The front bar of our rover's bumper is held near its middle only, so its ends need a second support. This part runs from the bumper's bracket out to both ends of the bar.

Work in the plane through both attachments: x across the rover from its centre, y from the bracket towards the bar. This plane rises forward at 39° to the ground. The bracket offers a flat steel face, 5 mm below the plane at y = 0, out to x = ±58; between x = ±43 the face is cut away from y = -1 forward. The bar is a 10 mm steel tube; its end sections run parallel to x at y = 57, from x = ±89 to ±139. Both neighbours are bare structural steel, and the bumper is coated as a unit.

The bar takes a 300 N frontal push, of which up to half may reach either end. It is used outdoors. We need 200 a year.

Half the push at one end acts 74 mm beyond the bracket's edge: 150 N × 74 mm = 11 N m. A 10 mm tube with a 1.5 mm wall has 75 mm³, so it bends at about 148 MPa. The push is level and the bar lies 57 mm × sin 39° = 36 mm above the run, so it also twists the run: 150 N × 36 mm = 5.4 N m, or 36 MPa of shear over 150 mm³. Together that is √(148² + 3 × 36²) = 161 MPa. S355 takes that, and it welds to both neighbours.

With a 10 mm tube the straight middle run lies directly on the bracket's face from x = ±43 to ±58, 5 mm below its axis, and along the face's edge between. The run is straight to x = ±86. Bends of 20 mm radius then turn both legs forward to meet the bar at x = ±132, close to its ends.

Each leg's end is notched to 10.1 mm diameter, to fit the 10 mm bar with 0.05 mm to spare and give the weld a close joint. The leg's centreline runs to the bar's axis at y = 57. A square cut there lies wholly within 5.00 mm of that axis, inside the notch's radius of 5.05 mm, so the notch shapes the whole end and the joint is closed to 0.05 mm all round. With the centreline ended 3 mm short, at y = 54, the notch would shape the full wall on the inner side only, and the rest of the tube's outside would stand up to 1.1 mm off the bar. One bent piece replaces two separate legs and keeps them in line.

The part in CadQuery (millimetres):

```python
"""Bumper stay."""

from math import cos, hypot, radians, sin
import cadquery as cq

TUB_X = 155
BELLY_ANGLE = 25
TUBE_D, TUBE_WALL, TUBE_BEND_R, NOTCH_D = 10, 1.5, 20, 10.1
BRACKET_T = 4
BUMPER_BAR = [(50, 0), (85, 14), (139, 14)]
BAR_LEAN, STAY_X, STAY_END_X = 48, 97, 132
BRACKET_DROP, BRACKET_RISE = 48, 55
STAY_AT = 15
BAR_AT = 74
UP = (0, 0, 1)

# The span from the stay's middle to the bar's axis, in the car's YZ plane
STRUT_LEAN = radians(BELLY_ANGLE - BRACKET_DROP + BRACKET_RISE)
ALONG = BAR_AT - STAY_AT
OUT = BRACKET_T / 2 - (BRACKET_T + TUBE_D / 2)
BAR_RISE = BUMPER_BAR[-1][1]
STAY_SPAN = hypot(
    -ALONG * cos(STRUT_LEAN) + OUT * sin(STRUT_LEAN) + BAR_RISE * cos(radians(BAR_LEAN)),
    ALONG * sin(STRUT_LEAN) + OUT * cos(STRUT_LEAN) + BAR_RISE * sin(radians(BAR_LEAN)),
)
BUMPER_STAY = [(STAY_X, 0), (STAY_END_X, STAY_SPAN)]  # to the bar's axis, so that the notch shapes the whole end


def handed(points, side):
    return [(side * p[0], *p[1:]) for p in points]


def tube_points(half):
    return [*handed(half[::-1], -1), *half]


def bent_tube(half):
    points = [cq.Vector(x, y, 0) for x, y in tube_points(half)]
    path = cq.Wire.makePolygon(points).fillet(TUBE_BEND_R)
    return (
        cq.Workplane(cq.Plane(points[0], UP, points[1] - points[0]))
        .circle(TUBE_D / 2)
        .circle(TUBE_D / 2 - TUBE_WALL)
        .sweep(path)
    )


# the ends are notched to lie on the bar
notch = cq.Workplane("YZ").center(STAY_SPAN, 0).circle(NOTCH_D / 2).extrude(TUB_X, both=True)
stay = bent_tube(BUMPER_STAY).cut(notch)

result = stay
```
